A copper tube of 14 mm outside diameter and 10 mm bore has to be joined in line to an elbow with a larger socket, 18.1 mm in bore and 8 mm deep, with an 11 mm waterway beyond. The tube's end stops 10.5 mm short of that socket's floor. Coolant passes at 2 l/min and up to 6.9 bar, and a 70 N push across the line acts 11 mm beyond the socket's floor. The yearly quantity is 2,000.

The job is to step up from one diameter to another and seal at both ends. Brass hexagon bar, 24 mm across flats, is sawn to 20.5 mm and turned from each end, and both joints are brazed.

The tube enters a 14.1 mm socket, 10 mm deep, and stops on the shoulder left by the 11 mm through bore. That bore matches the elbow's waterway. The outer end is an 18 mm stem, 10 mm long: 8 mm fill the elbow's socket and 2 mm stay clear, so filler can reach the joint.

At the tube's end the hexagon is turned down to a 16.5 mm nose, 4 mm long, with a 1.2 mm wall. The 6.5 mm of hexagon between the turned ends keeps the bar's own flats. At the elbow's mouth the push bends the stem with only 70 x 19 = 1.3 N m, about 3 N/mm².

The part in CadQuery (millimetres):

```python
"""Arm adapter."""

from math import cos, radians, tan
import cadquery as cq

ARM_D = 14
GAP = 0.1  # capillary play of a brazed seat, on the diameter
EDGE, LEAD = 0.4, 0.2  # chamfers on ends, and in the thin mouths of sockets
ADAPTER_NOSE_D, ADAPTER_NOSE_L, ADAPTER_AF, ADAPTER_HEX_L = 16.5, 4, 24, 6.5
ADAPTER_STEM_D, ADAPTER_FREE = 18, 2
ADAPTER_DEPTH = 10
ELBOW_DEPTH = 8
ELBOW_BORE = 11
ADAPTER_L = ADAPTER_NOSE_L + ADAPTER_HEX_L + ADAPTER_FREE + ELBOW_DEPTH


def hexagon(flats, start, end):
    """A hexagon with its corners turned off at 30 degrees on both faces."""
    corner = flats / 2 / cos(radians(30))
    face = flats / 2 - LEAD
    rise = (corner - face) * tan(radians(30))
    turned = (
        cq.Workplane("XZ")
        .polyline([(0, start), (face, start), (2 * corner - face, start + 2 * rise),
                   (2 * corner - face, end - 2 * rise), (face, end), (0, end)])
        .close()
        .revolve(360, (0, 0), (0, 1))
    )
    return (
        cq.Workplane("XY")
        .workplane(offset=start)
        .polygon(6, 2 * corner)
        .extrude(end - start)
        .intersect(turned)
    )


nose = (
    cq.Workplane("XY")
    .circle(ADAPTER_NOSE_D / 2)
    .extrude(ADAPTER_NOSE_L)
    .faces("<Z").edges().chamfer(EDGE)
)
stem = (
    cq.Workplane("XY")
    .workplane(offset=ADAPTER_NOSE_L + ADAPTER_HEX_L)
    .circle(ADAPTER_STEM_D / 2)
    .extrude(ADAPTER_FREE + ELBOW_DEPTH)
    .faces(">Z").edges().chamfer(EDGE)
)

result = (
    nose
    .union(hexagon(ADAPTER_AF, ADAPTER_NOSE_L, ADAPTER_NOSE_L + ADAPTER_HEX_L))
    .union(stem)
    .faces("<Z").workplane(origin=(0, 0, 0))
    .cboreHole(ELBOW_BORE, ARM_D + GAP, ADAPTER_DEPTH)
    .faces("<Z").edges(cq.selectors.RadiusNthSelector(0)).chamfer(LEAD)
)
```
